Room air at about 750 m³/h must cross all three tube rows of an air conditioner's condenser, and this part stops it from slipping over the top of the fins into the fan's suction space behind. Taking the top of the fins and the coil's rear mounting plane as datums, the fins run from 32 to 97 mm in front of the plane; the two tube sheets stand 353 mm apart, rise 20 mm above the fins and have 5 mm holes 12 mm above them, 20 and 75 mm in front of the plane; the fan's bulkhead has its rear face on the plane, flat from 24 mm above the fins upward, and is fitted from the front after the coil. A foam strip 12 mm wide and 6 mm thick, squeezed by about 30%, is to seal against that face; the air is dusty and warm, and 2,000 units are built a year.

Two leaks have to be shut: the one over the fins, and the one between coil and bulkhead. One piece of 1.21 mm galvanised steel does both, laser-cut and bent three times.

Its flat lies 0.5 mm above the fins and reaches forward to 97 mm, so it covers every row. Both ends are bent up 19.5 mm and fit between the tube sheets. They carry 3.2 mm pilot holes for tapping screws driven from outside, so no nut is needed above the fins.

At the rear a lip rises 36 mm. It stands 4.2 mm behind the bulkhead's face, which squeezes the 6 mm foam by 30%. The height comes from the bulkhead: its flat face begins 23.5 mm above the cap's underside, and the strip needs another 12 mm. Because the lip stands behind the bulkhead, the bulkhead closes the seal as it is offered up from the front. The lip stops 3.9 mm short of each end, which leaves room for the bends at the corners. Below the strip a slot of about 4 x 23 mm stays open there at each end; the two make up 0.2% of the fins' face, little enough to leave.

The part in FreeCAD (millimetres):

```python
"""Condenser cap. Its lip rises behind the bulkhead."""

import math
import FreeCAD as App
import Part
from FreeCAD import Vector

SHEET = 1.21
BEND_R = 1.5
PILOT = 3.2
LIP_GAP = 4.2
TUBE_PITCH = 25
TUBE_ROW = 21.65
TUBES = 12
FIN_PITCH = 2
FINS = 88
FIN_H, PACK_L = TUBES * TUBE_PITCH, FINS * FIN_PITCH
COIL_HALF = PACK_L + 0.5
TUBE_SHEET_H = 340
EAR_Z = 162
CONDENSER = dict(rows=3, first=43, casing=(-20, -75))
CASING_Z = FIN_H / 2 + 0.5  # from the coil's middle up to the cap's underside
CAP_LIP = 36


def folded(normal, points, t, radius=BEND_R):
    """Section of a bent sheet. The points run along one face, with the metal on their left."""
    ways = [(b - a).normalize() for a, b in zip(points, points[1:])]
    lefts = [normal.cross(w) for w in ways]
    sides = []
    for face in (0, t):
        side = []
        here = points[0] + lefts[0] * face
        for corner, a, b in zip(points[1:], lefts, lefts[1:]):
            to_centre = radius + t if a.cross(b).dot(normal) > 0 else -radius
            centre, r = corner + (a + b) * (to_centre / (1 + a.dot(b))), face - to_centre
            start, middle, end = centre + a * r, centre + (a + b).normalize() * r, centre + b * r
            side.append(Part.LineSegment(here, start).toShape())
            side.append(Part.Arc(start, middle, end).toShape())
            here = end
        side.append(Part.LineSegment(here, points[-1] + lefts[-1] * face).toShape())
        sides.append(side)
    first, last = [Part.LineSegment(points[k], points[k] + lefts[k] * t).toShape() for k in (0, -1)]
    return Part.Face(Part.Wire(sides[0] + [last] + sides[1][::-1] + [first]))


def make_casing(coil, side, back):
    """A channel that is screwed between the tube sheets, below (side -1) or above (1); z = 0 on the face toward the fins, y = 0 on the coil's rear mounting plane."""
    nose = coil["first"] + (coil["rows"] - 0.5) * TUBE_ROW
    edge = side * (TUBE_SHEET_H / 2 - CASING_Z)
    points = [Vector(x, back, z) for x, z in [(-COIL_HALF, edge), (-COIL_HALF, 0), (COIL_HALF, 0), (COIL_HALF, edge)][::side]]
    casing = folded(Vector(0, -1, 0), points, SHEET).extrude(Vector(0, -(back + math.floor(nose)), 0))
    holes = [
        Part.makeCylinder(PILOT / 2, 2 * COIL_HALF, Vector(-COIL_HALF, y, side * (EAR_Z - CASING_Z)), Vector(1, 0, 0))
        for y in coil["casing"]
    ]
    return casing.cut(holes)


relief, back = BEND_R + 2 * SHEET, LIP_GAP + SHEET
lip_half = COIL_HALF - relief
lip_points = [Vector(-lip_half, y, z) for y, z in [(back - relief, 0), (back, 0), (back, CAP_LIP)]]
lip = folded(Vector(1, 0, 0), lip_points, SHEET).extrude(Vector(2 * lip_half, 0, 0))
cap = make_casing(CONDENSER, 1, back - relief).fuse(lip).removeSplitter()

result = cap
Part.show(result)
```
